We need a screen at the front right of a driver's cab on an industrial truck. It closes the gap between the low front shell and the cover over the motors, so that feet stay out.

Datum: the deck's top, on the truck's centre line, at the shell's inner face. That face curves away at 2,385 mm radius to x = 496, then runs straight at 12° to the corner post, whose edge is at x = 515. The screen follows it. The motor cover's front face is 84 mm behind the datum, and its left side is at x = -150, joined by a 55 mm radius; end 5 to 35 mm from that corner.

Height above the deck: at least 150 mm by the cover and 500 mm at the post, but nowhere over 600 mm, for the driver's view. Knees and hands will lean on it. Indoor use, 300 a year.

The screen follows a large, gentle curve and has a sloping top, so I cut it flat by laser from 4 mm S235 and roll it. No form tool is needed.

Its outer face lies on the shell's inner face all the way to the post. At the left end it turns back through 88° at 60 mm radius and runs 18 mm straight toward the motor cover, ending about 22 mm from its rounded corner at the deck. That return leaves no room for a foot and also stiffens the free end, where a knee would push.

The top edge sweeps from 167 mm above the deck to 555 mm at the post, inside both height limits. The lower edge is level and stands on the deck, where it can be welded. At 4 mm the top edge takes an ordinary push-on rubber profile, so hands don't meet bare steel. The part is painted.

The part in FreeCAD (millimetres):

```python
"""Side trim. x runs to the right, y to the rear and z up from the floor; the brief's datum lies at (0, 131, 505)."""

import math

import FreeCAD as App
import Part
from FreeCAD import Vector

HALF, FRONT = 635, 125
BOW_ANGLE, BOW_FLAT, CORNER_R = 12, 60, 100
SHELL_T = 6
DECK_Z = 505
BULKHEAD_Y = 750
TRIM_EDGE = [(-83, 672), (29, 685), (116, 710), (202, 753), (289, 817), (376, 893), (463, 991), (515, 1060)]
TRIM_T = 4
TRIM_R = 60
TRIM_ANGLE = 2
POST_FLAT = 40
LID_Z = 1180


def polar(r, angle):
    return r * math.cos(math.radians(angle)), r * math.sin(math.radians(angle))


def arc(radius, angle):
    return radius * math.radians(abs(angle)), angle


def span(track):
    return sum(length for length, _ in track[3])


def walk(track, s, inset=0):
    """Point and heading at s along a track; past its ends it runs straight on."""
    x, y, heading, steps = track
    for length, turn in [(min(s, 0), 0), *steps, (math.inf, 0)]:
        run = min(s, length)
        swing = turn * run / length if turn else 0
        chord = 2 * run / math.radians(swing) * math.sin(math.radians(swing / 2)) if swing else run
        dx, dy = polar(chord, heading + swing / 2)
        x, y, heading, s = x + dx, y + dy, heading + swing, s - run
    dx, dy = polar(inset, heading + 90)
    return x + dx, y + dy, heading


def point(track, s, inset, z):
    x, y, _ = walk(track, s, inset)
    return Vector(x, y, z)


def stretch(track, s0, s1):
    steps, at = [], 0
    for length, turn in track[3]:
        run = min(s1, at + length) - max(s0, at)
        steps += [(run, turn * run / length)] if run > 1e-6 else []
        at += length
    return (*walk(track, s0), steps)


def station(track, x):
    """How far along a track that runs to the right it reaches x."""
    low, high = 0, span(track)
    while high - low > 1e-7:
        middle = (low + high) / 2
        low, high = (middle, high) if walk(track, middle)[0] < x else (low, middle)
    return low


def skin(track, inset, z):
    edges, at = [], 0
    for length, turn in track[3]:
        a, m, b = (point(track, at + length * f, inset, z) for f in (0, 0.5, 1))
        edges.append(Part.Arc(a, m, b).toShape() if turn else Part.makeLine(a, b))
        at += length
    return edges


def band(track, t, z):
    """The section of a sheet on a track."""
    near, far = [Part.makeLine(point(track, s, 0, z), point(track, s, t, z)) for s in (0, span(track))]
    return Part.Face(Part.Wire(skin(track, 0, z) + [far] + skin(track, t, z)[::-1] + [near]))


BOW_R = (HALF - CORNER_R - polar(BOW_FLAT, BOW_ANGLE)[0]) / math.sin(math.radians(BOW_ANGLE)) + CORNER_R
CORNER_Y = FRONT + BOW_R - polar(BOW_R - CORNER_R, BOW_ANGLE)[0] + polar(BOW_FLAT, BOW_ANGLE)[1]


def hoop(out, end):
    """The body's plan, standing out by so much: from y = end on the left, round the bow, to y = end on the right."""
    half = [(end - CORNER_Y, 0), arc(CORNER_R + out, 90 - BOW_ANGLE), (BOW_FLAT, 0)]
    return -HALF - out, end, -90, [*half, arc(BOW_R + out, 2 * BOW_ANGLE), *half[::-1]]


def above(track, edge, t):
    """All that lies over a swept edge [(s, z), ...] of a rolled sheet, cut square to the sheet."""
    rates = [(b[1] - a[1]) / (b[0] - a[0]) for a, b in zip(edge, edge[1:])]
    slopes = [rates[0], *(2 * p * q / (p + q) if p * q > 0 else 0 for p, q in zip(rates, rates[1:])), rates[-1]]

    def height(s):
        k = max(0, min(len(rates) - 1, sum(s > e[0] for e in edge) - 1))
        h = edge[k + 1][0] - edge[k][0]
        f = (s - edge[k][0]) / h
        return (1 + 2 * f) * (1 - f) ** 2 * edge[k][1] + f * (1 - f) ** 2 * h * slopes[k] + f * f * (3 - 2 * f) * edge[k + 1][1] + f * f * (f - 1) * h * slopes[k + 1]

    count = round(span(track) / 25)
    stations = [-10 + (span(track) + 20) * k / count for k in range(count + 1)]
    rails = []
    for inset in (-t, 2 * t):
        rail = Part.BSplineCurve()
        rail.interpolate(Points=[point(track, s, inset, height(s)) for s in stations], Parameters=stations)
        rails.append(rail)
    return rails[0].makeRuledSurface(rails[1]).toShape().extrude(Vector(0, 0, 1000))


LINING = hoop(-SHELL_T, BULKHEAD_Y)
POST_SPAN = LINING[3][0][0] + LINING[3][1][0] + POST_FLAT


def trim_track():
    bow = stretch(LINING, span(LINING) / 2 - arc(BOW_R - SHELL_T, TRIM_ANGLE)[0], span(LINING) - POST_SPAN)
    lead = [(18, 0), arc(TRIM_R, 90 - TRIM_ANGLE), (6, 0)]
    dx, dy, _ = walk((0, 0, -90, lead), span((0, 0, -90, lead)))
    return bow[0] - dx, bow[1] - dy, -90, lead + bow[3]


TRIM_TRACK = trim_track()


def above_trim():
    edge = [(0, TRIM_EDGE[0][1])] + [(station(TRIM_TRACK, x), z) for x, z in TRIM_EDGE]
    return above(TRIM_TRACK, edge, TRIM_T)


def make_side_trim():
    sheet = band(TRIM_TRACK, TRIM_T, DECK_Z).extrude(Vector(0, 0, LID_Z - DECK_Z))
    return sheet.cut(above_trim())


result = make_side_trim()
Part.show(result)
```
